This spacer joins a lens holder to the aperture plate in front of it, on a miniature camera that pans at the end of a light arm. It also keeps stray light off the lens.

Datum: the holder's front face, on the lens axis.
- The holder and the aperture plate are both 2.3 mm square, and yours is glued between them.
- The lens is 1.5 mm across and domed toward the front. Its top stands 0.45 mm ahead of the datum and moves 0.1 mm either way for focusing.
- The lens may sit 0.05 mm off centre.
- Keep at least 0.2 mm between lens and aperture plate.

It carries nothing but the plate. It does sit at the far end of the swinging head, so it should weigh no more than 4 mg. Indoor use, ten a year.

At its foremost the lens reaches 0.55 mm, and 0.2 mm of clearance makes 0.75 mm. A sheet of 0.8 mm does it in one layer and leaves 0.25 mm in front of the lens.

The bore is 1.7 mm. That is 0.1 mm of space all round, or 0.05 mm with the lens fully off centre, so the lens slides without touching. The outside is the neighbours' 2.3 mm square, which lets all three be lined up by their edges. The wall is 0.3 mm at its thinnest, and that gives enough face for glue.

Black phenolic laminate is opaque and light: (2.3² - π x 0.85²) x 0.8 mm³ at 1.35 mg/mm³ is 3.3 mg. In aluminium it would be 6.5 mg. One laser cut gives both bore and outline.

CAD program (build123d, mm):

```python
"""Lens hood."""

from build123d import *

sensor_w = 2.3
hood_bore = 1.7
hood_t = 0.8


def span(x0, x1, y0, y1):
    """The corners of a rectangle, by its edges."""
    return [(x0, y0), (x1, y0), (x1, y1), (x0, y1)]


sensor_square = span(-sensor_w / 2, sensor_w / 2, -sensor_w / 2, sensor_w / 2)
outline = sensor_square
thickness = hood_t
windows = ()
holes = [(0, 0, hood_bore)]

with BuildPart() as piece:
    with BuildSketch():
        Polygon(*outline, align=None)
        for window in windows:
            Polygon(*window, align=None, mode=Mode.SUBTRACT)
        for x, y, d in holes:
            with Locations((x, y)):
                Circle(d / 2, mode=Mode.SUBTRACT)
    extrude(amount=thickness, dir=(0, 0, 1))

result = piece.part
```
